In a robot bust's neck, this piece holds two 20 × 32 × 7 mm ball bearings upright in a 5 mm deck that has a 38.2 mm hole and four 3.4 mm holes at (±16, ±16) mm. Measured from the deck's top face, the spindle's 23.6 mm shoulder presses on the upper bearing at +5 mm and its retaining ring lies under the lower one at −22 mm; 13 mm spacers stand between the two inner and the two outer rings; a flange on the spindle turns at +11 mm, and a servo case begins 35 mm behind the axis. The head slews ±60°, and a push on its forehead acts sideways with 50 N at +304 mm; ten are wanted a year, for dry rooms.

Shoulder, ring and spacers put the bearings at the two ends of a 27 mm seat, with their centres 20 mm apart. The push then loads the upper one with 50 × 322.5 / 20 = 806 N, about a third of its static rating, so this spread is enough.

I turn the housing from aluminium bar. Both bearings share one bore of 31.98 mm, a light press fit, finished in a single clamping so that they line up. A lip with a 29 mm opening stops the lower outer ring. Above the upper one, a 33.7 mm groove takes a spiral retaining ring without lugs: those of a common DIN 472 ring reach in to about 23 mm and would foul the spindle's shoulder.

The outside is 38 mm, which drops into the deck and leaves a 3 mm wall. A flange 51 mm across and 5 mm thick rests on the deck. It is threaded M3, so the screws come from below and no heads stand near the turning parts. It clears the servo by 9.5 mm. The neck ends at +9 mm, 2 mm under the spindle's flange.

The model, in OpenSCAD:

```openscad
// Yaw housing.

$fn = 96;

TIGHT = 0.02;
PLATE_T = 5;
NECK_DECK_Z = 247;
NECK_DECK_TOP = NECK_DECK_Z + PLATE_T;
YAW_BEARING = [20, 32, 7];  // 6804
YAW_BEARING_Z = [230, 250];
HOUSING_D = 38;
HOUSING_HOLES = [for (i = [1, -1], j = [1, -1]) [16 * i, 16 * j]];

HOUSING_SEAT = [YAW_BEARING_Z[0] - NECK_DECK_TOP, YAW_BEARING_Z[1] + YAW_BEARING[2] - NECK_DECK_TOP];
HOUSING_BORE_R = (YAW_BEARING[1] - TIGHT) / 2;
HOUSING_GROOVE = 33.7;  // groove: DIN 472 for a 32 mm bore
HOUSING_TOP = HOUSING_SEAT[1] + 4;
HOUSING_INSIDE = [
    [HOUSING_BORE_R + 0.5, HOUSING_TOP],
    [HOUSING_BORE_R, HOUSING_TOP - 0.5],
    [HOUSING_BORE_R, HOUSING_SEAT[0]],
    [14.5, HOUSING_SEAT[0]],
    [14.5, HOUSING_SEAT[0] - 3]
];
HOUSING_OUTSIDE = [
    [HOUSING_D / 2 - 0.5, HOUSING_SEAT[0] - 3],
    [HOUSING_D / 2, HOUSING_SEAT[0] - 2.5],
    [HOUSING_D / 2, 0],
    [25.5, 0],
    [25.5, PLATE_T],
    [HOUSING_D / 2, PLATE_T],
    [HOUSING_D / 2, HOUSING_TOP]
];
CIRCLIP_SLOT = 1.3;
eps = 0.01;

// A cylinder along z at each place, from span[0] to span[1].
module boss(places, d, span) {
    for (p = places)
        translate([p[0], p[1], span[0]])
            cylinder(d = d, h = span[1] - span[0]);
}

// Revolves (radius, z) corners about z.
module turned(profile) {
    rotate_extrude()
        polygon(profile);
}

module housing() {
    difference() {
        turned(concat(HOUSING_INSIDE, HOUSING_OUTSIDE));
        boss([[0, 0]], HOUSING_GROOVE, [HOUSING_SEAT[1], HOUSING_SEAT[1] + CIRCLIP_SLOT]);
        boss(HOUSING_HOLES, 3, [-eps, PLATE_T + eps]);
    }
}

housing();
```
